The cage round a plasma cleaner's RF coil has two end plates, 8 thick, which three spacers must hold parallel and 92 apart while the cage, about 0.9 kg, is lifted in as one unit and afterwards in use. Seen along the chamber's axis, the spacers stand at (0, 100) and (±64, -102), and an M4 x 16 screw comes through each plate into their ends. The coil's wire reaches out to radius 88 and carries up to 1.7 kV at 13.56 MHz; 900 spacers are needed a year.

The distance between the plates is the one size that counts, so this is a plain rod, sawn to 92 with square ends that butt on the plates.

It is glass-epoxy laminate. The top rod's surface lies only 100 - 5 - 88 = 7 from the coil. Metal there would add stray capacitance to the tuned circuit and shorten the insulating path from the live wire.

A diameter of 10 leaves 3 of wall round the M4 threads and gives each plate a broad seat. The load is small: the whole cage weighs 0.9 x 9.81 = 9 N.

Each end is tapped 10 deep. The screw passes 8 of plate and enters 16 - 8 = 8, so it clamps before it reaches the thread's end. Both ends are alike, and one rod suits all three places.

CAD program (CadQuery, mm):

```python
"""Tie rod."""

import cadquery as cq

COARSE = {2.5: 0.45, 3: 0.5, 4: 0.7}
ROD_D = 10
ROD_L = 92
ROD_TAP = 10


def tap(body, face, d, depth):
    """Blind tapped holes, drilled 1.5 pitches deeper than the thread."""
    body = body.faces(face).workplane().hole(d, depth)
    return body.faces(face).workplane().hole(d - COARSE[d], depth + 1.5 * COARSE[d])


rod = cq.Workplane("XY").cylinder(ROD_L, ROD_D / 2)
for end in ("<Z", ">Z"):
    rod = tap(rod, end, 4, ROD_TAP)

result = rod
```
